This is the outer segment of an electric finger, bent by a cord and straightened by a spring. Datum: the middle joint's axis, x toward the tip, y across, z to the back of the finger.

The finger's fork leaves 10 mm between its ears, which are rounded at 7 mm about the joint, and its end face stands at x -5.4, from z -7.3 to 8. That face must stop the segment at straight, from where it bends 98 degrees toward the palm. A bronze sleeve on the joint pin is pressed into your part: 6.57 mm outside, from y -2.75 to 4.75. Its cord drum fills y -4.75 to -2.75. A spring coiled on the sleeve, 9 mm outside, needs 4.2 mm of width, and its 0.6 mm leg runs 13 mm forward at y 2.7, z 4.2.

The 0.8 mm cord pulls up to 113 N. It leaves the drum at y -3.35, 4.6 mm to the palm side, and ends in a hollow M3 screw with a 4.6 mm head, held in a 4 x 4 mm insert. That screw is adjusted from the back of the finger. Length 38 to 45 mm, width under 17 mm. Four a year.

A rounded fingertip with slanting holes and a slotted tongue suits powder printing in PA12, which needs no supports. Two places want accuracy: the sleeve's seat, which is reamed to 6.5 mm afterwards, and the lower edge next to the fork, which is filed if it touches.

The tongue is 7.5 mm wide. With the cord drum beside it, it fills 9.5 mm and leaves 0.25 mm to each ear. It consists of two cheeks of 1.6 mm with 4.3 mm between them for the spring. A heel on the cheeks meets the fork's end 0.15 mm past straight.

The cord's way rises 15 degrees toward the back. It starts as a 3.3 mm hole for the screw, widens to 4 mm for the insert, and ends in a 5 mm well that opens on the back, about 29 mm from the joint. Insert and screw both go in through that well. A 1 mm hole takes the spring's leg.

Outside, the tip tapers from 15.6 to 12.8 mm wide and curves 7.5 mm toward the palm, where it meets the thumb. It ends in a dome 41 mm from the joint. It starts 8.5 mm from the joint, clear of the ears. At full bend its lower edge passes only 0.2 mm below the fork, so a proud print is filed there.

CAD program (build123d, mm):

```python
"""Finger tip."""

import math
from bisect import bisect
from collections import namedtuple
from itertools import accumulate
from build123d import *

FINGER_FLEX = 16
Bore = namedtuple("Bore", "at along d depth kind sink blind", defaults=("drill", 0, False))
PITCH = {1.6: 0.35, 2: 0.4, 2.5: 0.45, 3: 0.5, 4: 0.7, 5: 0.8, 6: 0.5, 8: 1.25, 12: 1.75}  # coarse threads, but M6 is a fine one
X, Y, Z = Vector(1, 0, 0), Vector(0, 1, 0), Vector(0, 0, 1)
LEAD_IN = 0.3


def reamed(at, along, d, depth, blind=False, lead=LEAD_IN):
    """A hole that fits, with a lead-in at its mouth."""
    return Bore(at, along, d, depth, "ream", lead and round(d + 2 * lead, 1), blind)


CORD = 0.8
CORD_OUT_Y = -3.35
CORD_HUB_D = 9.2
CORD_DRUM_D = 8.4
CORD_HUB_R, CORD_DRUM_R = (CORD_HUB_D + CORD) / 2, (CORD_DRUM_D + CORD) / 2
TIP_RATIO = CORD_HUB_R / CORD_DRUM_R
MIDDLE_JOINT = (51, 11)
EAR_Y = (5, 7.4)
TONGUE_R = 5
TIP_START = 8.5
HOUSING_SKIN = [(1, -6.6, 6.6, 4.4, 18.6, 3.2, 11.5), (14, -7.9, 7.9, 4, 19.3, 3, 11.5), (30, -7.9, 7.9, 4, 19.2, 3, 11.5), (45.6, -8, 8, 3.7, 19, 3.2, 11.5)]
TIP_SKIN = [(TIP_START, -7.8, 7.8, -7.2, 7.4, 2.8, 0), (21, -7.4, 7.4, -7.4, 6.4, 2.6, -0.5), (30, -7, 7, -10, 3, 2.4, -3.5), (41, -6.4, 6.4, -13, -2, 2.2, -7.5)]
TIP_END = (5.5, "dome")
TONGUE_HALF = EAR_Y[0] - 0.25
CORD_DRUM_WIDTH, DRUM_SEAT_D, TONGUE_CHEEK = 2, 6.5, 1.6
DRUM_SHOULDER = CORD_DRUM_WIDTH - TONGUE_HALF
TIP_HOLES = [reamed((0, DRUM_SHOULDER, 0), (0, 1, 0), DRUM_SEAT_D, TONGUE_HALF - DRUM_SHOULDER)]
TONGUE_HEEL = (HOUSING_SKIN[-1][0] - MIDDLE_JOINT[0] + 0.15, 4, 6.3)  # it meets the housing's end just past straight: x, and from and to in z
ADJUSTER = [(3, -9, 0), (4.6, 0, 4)]
ADJUSTER_WELL_D = 5
ADJUSTER_RISE = 15
ADJUSTER_INSERT = (3, 4, 4)
ADJUSTER_INSERT_AT = 17
SPRING_WIRE = 0.6
SPRING_R = 4.2
SPRING_PITCH = 0.64
SPRING_TURNS = 5.25
SPRING_FOOT, SPRING_KNEE_R, SPRING_SHIN, SPRING_LEG, SPRING_SEAT_D = 3, 1.2, 4.8, 13, 1
SPRING_WOUND, SPRING_Y = SPRING_TURNS + FINGER_FLEX * TIP_RATIO / 360, DRUM_SHOULDER + TONGUE_CHEEK + 0.45


def section(x, y0, y1, z0, z1, n, mid):
    """The outline across X at x: y0 to y1 wide at height mid, z0 to z1 high. n: 2 an ellipse, 3 full, 6 nearly square, as (above, below)."""
    y, half, edges = (y0 + y1) / 2, (y1 - y0) / 2, []
    for high, power in zip((z1 - mid, z0 - mid), n):
        turns = [k * math.pi / 400 for k in range(401)]
        rise = [abs(math.sin(t)) ** (2 / power) if 0 < k < 400 else 0 for k, t in enumerate(turns)]
        fine = [Vector(x, y + half * math.copysign(abs(math.cos(t)) ** (2 / power), math.cos(t)), mid + high * r) for t, r in zip(turns, rise)]
        run = [0, *accumulate((b - a).length for a, b in zip(fine, fine[1:]))]
        spots = [(bisect(run, s := run[-1] * k / 12) - 1, s) for k in range(1, 12)]
        points = [fine[0], *(fine[i] + (fine[i + 1] - fine[i]) * ((s - run[i]) / (run[i + 1] - run[i])) for i, s in spots), fine[-1]]
        ways = [Vector(0, 0, way * high).normalized() * (run[-1] / 12) for way in (1, -1)]
        edges.append(Edge.make_spline(points, ways, parameters=list(range(13)), scale=False))
    return Wire(edges)


def domed(row, depth, slope):
    """Rows that close an end over depth; their widest line keeps the slope with which it comes."""
    x, y0, y1, z0, z1, n, mid = row
    y, backs = (y0 + y1) / 2, [(f, depth * (1 - math.sqrt(1 - f * f))) for f in (1, 0.97, 0.9, 0.8, 0.65, 0.5, 0.35, 0.2)]
    return [(x - back, y + (y0 - y) * f, y + (y1 - y) * f, z + (z0 - mid) * f, z + (z1 - mid) * f, n, z) for f, back in backs for z in [mid - slope * back]]


def even(rows):
    """Rows at even steps, on curves that pass through the given ones and never overshoot them."""
    flat = [(*r[:5], *(r[5] if isinstance(r[5], tuple) else (r[5], r[5])), r[6]) for r in rows]
    steps = [math.hypot(b[0] - a[0], max(abs(v - u) for u, v in zip(a[1:5], b[1:5]))) for a, b in zip(flat, flat[1:])]
    rates = [[(v - u) / h for u, v in zip(a, b)] for a, b, h in zip(flat, flat[1:], steps)]
    slopes = [rates[0], *([2 * p * q / (p + q) if p * q > 0 else 0 for p, q in zip(a, b)] for a, b in zip(rates, rates[1:])), rates[-1]]
    out, count = [], min(max(round(sum(steps) / 7), 2 * len(rows)), 40)
    for i in range(count):
        s, k = i * sum(steps) / (count - 1), 0
        while k < len(steps) - 1 and s > steps[k]:
            s, k = s - steps[k], k + 1
        t, h = s / steps[k], steps[k]
        r = [(1 + 2 * t) * (1 - t) ** 2 * a + t * (1 - t) ** 2 * h * p + t * t * (3 - 2 * t) * b + t * t * (t - 1) * h * q for a, b, p, q in zip(flat[k], flat[k + 1], slopes[k], slopes[k + 1])]
        out.append((*r[:5], (r[5], r[6]), r[7]))
    return out


def body(rows, wall=0, end=None):
    """A smooth solid along X through the rows, wall inside them (outside, if negative). A room runs 1 past an open end; end closes the last row with a dome."""
    rows = [(r[0], r[1] + wall, r[2] - wall, r[3] + wall, r[4] - wall, *r[5:]) for r in rows]
    past = 1 if wall > 0 or -0.2 < wall < 0 else 0
    first, last = (rows[0][0] - past, *rows[0][1:]), (rows[-1][0] + (-wall if end else past), *rows[-1][1:])
    slope = (rows[-1][-1] - rows[-2][-1]) / (rows[-1][0] - rows[-2][0])
    return Solid.make_loft([section(*r) for r in even([first, *rows[1:-1], *(domed(last, end[0] - wall, slope) if end else [last])])])


def rod(at, along, d, length, mode=Mode.ADD):
    add(Solid.make_cylinder(d / 2, length, Plane(at, z_dir=along)), mode=mode)


def drill(bores):
    """Holes: threads at the major diameter, and in a blind hole room for the tool's lead and the drill's point."""
    for at, along, d, depth, kind, sink, blind in bores:
        mouth = Plane(at, z_dir=along)
        rod(at, along, d, depth, Mode.SUBTRACT)
        if blind:
            core, more = {"tap": (d - PITCH.get(d, 0), 2 * PITCH.get(d, 0)), "ream": (d - 0.2, 0.6), "drill": (d, 0)}[kind]
            rod(at, along, core, depth + more, Mode.SUBTRACT)
            add(Solid.make_cone(core / 2, 0, 0.3 * core, mouth.offset(depth + more)), mode=Mode.SUBTRACT)
        if sink:
            add(Solid.make_cone(sink / 2 + 0.5, d / 2 - 0.1, (sink - d) / 2 + 0.6, mouth.offset(-0.5)), mode=Mode.SUBTRACT)


def cord_line():
    """From the middle joint: z runs along the cord from where it leaves the drum."""
    return Pos(0, CORD_OUT_Y, 0) * Rot(0, -ADJUSTER_RISE, 0) * Pos(0, 0, -CORD_DRUM_R) * Rot(0, 90, 0)


def spring_path():
    """From the middle joint, with the joint bent 17 degrees: a foot in the housing's end, up to the coils, and a leg in the tip."""
    coils = Edge.make_helix(SPRING_PITCH, SPRING_PITCH * SPRING_WOUND, SPRING_R).moved(Location(Plane((0, SPRING_Y, 0), x_dir=-X, z_dir=Y)))
    knee = coils @ 0 - Z * SPRING_SHIN
    ankle = knee - (X + Z) * SPRING_KNEE_R
    leg = X.rotate(Axis.Y, FINGER_FLEX * TIP_RATIO) * SPRING_LEG
    return [Edge.make_line(ankle - X * SPRING_FOOT, ankle), Edge.make_tangent_arc(ankle, X, knee), Edge.make_line(knee, coils @ 0), coils, Edge.make_line(coils @ 1, coils @ 1 + leg)]


def spring_ends():
    path = spring_path()
    return path[0] @ 0, path[-1] @ 1


rows = TIP_SKIN

line, (heel, low, top) = Plane(cord_line()), TONGUE_HEEL
with BuildPart() as piece:
    add(body(rows, end=TIP_END))
    for d, start in ((ADJUSTER[0][0] + 0.3, 0), (ADJUSTER_INSERT[1], ADJUSTER_INSERT_AT - ADJUSTER_INSERT[2]), (ADJUSTER_WELL_D, ADJUSTER_INSERT_AT)):
        rod(line.offset(start).origin, line.z_dir, d, 30, Mode.SUBTRACT)
    rod((0, spring_ends()[1].Y, SPRING_R + (SPRING_WIRE - SPRING_SEAT_D) / 2), X, SPRING_SEAT_D, SPRING_LEG + 1, Mode.SUBTRACT)
    with BuildSketch(Plane.XZ.offset(-TONGUE_HALF), Plane.XZ.offset(-DRUM_SHOULDER - TONGUE_CHEEK)):
        Circle(TONGUE_R)
        Polygon((0, -TONGUE_R + 0.1), (TIP_START, -3.7), (TIP_START, top), (heel, top), (heel, low), (0.1 - TONGUE_R, 0), align=None)
    extrude(amount=TONGUE_CHEEK)
    drill(TIP_HOLES)

result = piece.part
```
